A motor's printed nameplate must stay readable for years of hose spray and wiping. This part protects it.

- The nameplate is 35 × 25 mm, 0.2 mm thick, with corners of 1.5 mm. It is glued to a painted barrel of 61.5 mm radius, its long side along the axis.
- The free area of the barrel is 46 mm along the axis and 43 mm across, between the 3 mm fillets at the feet of two raised lugs.
- The print must show through, and water must not creep under the nameplate's edge.
- 20,000 a year, applied by hand.

Clear PET film, 0.05 mm thick, shows the print and takes wiping. It measures 39 × 29 mm, so a 2 mm border passes the nameplate on every side. It sticks to the paint and closes the edge where water would creep in. On the barrel 3.5 mm stay free at each end and 7 mm at each side, enough to place it by hand.

The border must bend 0.2 mm down over the nameplate's edge to reach the paint, and this sets the film's thickness. PET 0.2 mm thick is too stiff for it: with a modulus of 4000 N/mm² and an adhesive that holds 0.4 N/mm, it bridges (1.5 × 4000 × 0.2³ × 0.2² / 0.4)^¼ = 1.5 mm, and only 0.5 mm of the border sticks. At 0.05 mm the film bridges (1.5 × 4000 × 0.05³ × 0.2² / 0.4)^¼ = 0.5 mm, and 1.5 mm sticks once it is rubbed down. The program draws the film as it lies on the motor, with the slope of the bridge as a step.

The corners are rounded to 1.5 mm, since sharp ones lift first. The film is cut flat on a steel-rule die and bends round the barrel as it is applied. The strain is only 0.025 / 61.7 = 0.04 %, so it has little urge to spring back.

CAD program (CadQuery, mm):

```python
"""Nameplate film."""

import cadquery as cq

FLANGE = 130
BARREL_R = 61.5
PLATE_L, PLATE_W, PLATE_T = 35, 25, 0.2
FILM_BORDER, FILM_T = 2, 0.05       # thin enough to bend down to the paint
BRIDGE = 0.5                        # from the nameplate's edge to where the border sticks


def label(length, width, radius, thickness):
    """A film with round corners, curved about the barrel's axis (z) with that inner radius."""
    pad = cq.Workplane("ZX").rect(length, width).extrude(FLANGE).edges("|Y").fillet(1.5)
    return (
        cq.Workplane("XY")
        .circle(radius + thickness)
        .circle(radius)
        .extrude(length / 2 + 1, both=True)
        .intersect(pad)
    )


# the border on the paint, and the middle raised over the nameplate; the slope between them is drawn as a step
room = BRIDGE - FILM_T
result = (
    label(PLATE_L + 2 * FILM_BORDER, PLATE_W + 2 * FILM_BORDER, BARREL_R, FILM_T)
    .union(label(PLATE_L + 2 * BRIDGE, PLATE_W + 2 * BRIDGE, BARREL_R, PLATE_T + FILM_T))
    .cut(label(PLATE_L + 2 * room, PLATE_W + 2 * room, BARREL_R, PLATE_T))
)
```
